- Holds a folding wire carry handle on the side wall of a 64 kg server tray, and stops it level when raised.
- Datum: the handle's hinge axis, horizontal, 3 mm out from the floor of a recess in the wall.
- Handle: 5 mm wire loop, legs 88 mm apart on centres, grip bar 25 mm from the axis, corners bent to 7.5 mm. Its two ends meet on the axis at mid-width. It hangs down when folded.
- Recess: 112 x 50 mm, 4.5 mm deep, centred 5 mm below the axis.
- M4 nuts in the wall: 44 mm either side, 12 mm above the axis; 28 mm either side, 13 mm below. Screw heads are 7.6 mm across.
- Load: 300 N upward on the grip bar.
- Room: 14 mm out from the recess floor.
- Indoors, handled with bare hands.
- 12,000 a year.

The wire's ends meet on the hinge axis, so the plate has to trap them as well as stop the legs. A zinc die casting does both in one piece, and chrome plating suits bare hands.

The groove is open at the back. The handle is laid in the recess and the plate screwed over it, and the die needs only one parting plane, with 1° of draft. Parallel side walls in the groove would drag on the die, so over their 3 mm they open by 0.05 mm a side toward the back. The groove is 5.4 mm wide at the axis for 5 mm wire, and 5.5 mm at the back, under a hood with about 2.5 mm of metal above it.

Below the axis the plate is 72 mm wide, so the legs fold down past it. Above, it widens to 102 mm for the outer screws and two lugs, each 14 mm wide, 5 mm thick and 11 mm high. Each leg takes 150 N at 25 mm and meets its lug up to 8 mm from the axis: 150 x 25 / 8 = 470 N. Over the 7 mm that the lug stands above the 4 mm plate, that bends it to about 60 MPa, which zinc carries easily.

The model, in CadQuery:

```python
"""Handle plate. Its back lies on the recess floor, z = 0, and y points up the wall. The bail, the wire handle, turns about a line along x at z = 3. Two lugs stop the bail level, clear of the fingers."""

import cadquery as cq

SIDES = (1, -1)
HANDLE_T = 4
HANDLE_SCREWS = [(s * x, z) for x, z in ((44, 12), (28, -13)) for s in SIDES]
BAIL_D = 5
BAIL_W = 88
BAIL_R = 7.5
BAIL_OFF = 3
GROOVE, HOOD_H, LUG_H, LUG_T = BAIL_D + 0.4, 8.2, 11, 5


def bail_groove():
    """Round over the wire; the side walls open toward the back, and the cut runs on below z = 0."""
    r, draft = GROOVE / 2, 0.0175 * BAIL_OFF    # 1° a side
    return (
        cq.Workplane("YZ")
        .moveTo(-r - 2 * draft, -BAIL_OFF)
        .lineTo(-r, BAIL_OFF)
        .threePointArc((0, BAIL_OFF + r), (r, BAIL_OFF))
        .lineTo(r + 2 * draft, -BAIL_OFF)
        .close()
        .extrude(BAIL_W / 2 - BAIL_R, both=True)
    )


hood = BAIL_W - 2 * BAIL_R - 1
plate = (
    cq.Workplane("XY")
    .polyline([
        (-hood / 2, -19),
        (hood / 2, -19),
        (hood / 2, GROOVE / 2),
        (51, GROOVE / 2),
        (51, 19),
        (-51, 19),
        (-51, GROOVE / 2),
        (-hood / 2, GROOVE / 2),
    ])
    .close()
    .extrude(HANDLE_T, taper=1)
)
hood_block = (
    cq.Workplane("XY")
    .center(0, (LUG_T - GROOVE / 2) / 2)
    .rect(hood, 1.5 * GROOVE + LUG_T)
    .extrude(HOOD_H, taper=1)
)
plate = plate.union(hood_block).faces(">Z").edges("|X").fillet(3.5)

lugs = (
    cq.Workplane("XY")
    .pushPoints([(s * (BAIL_W / 2 - 2), (GROOVE + LUG_T) / 2) for s in SIDES])
    .rect(14, LUG_T)
    .extrude(LUG_H, taper=1)
)
screw_holes = (
    cq.Workplane("XY")
    .pushPoints(HANDLE_SCREWS)
    .circle(2.25)
    .extrude(HANDLE_T, taper=-1)
)

result = plate.union(lugs).cut(bail_groove()).cut(screw_holes)
```
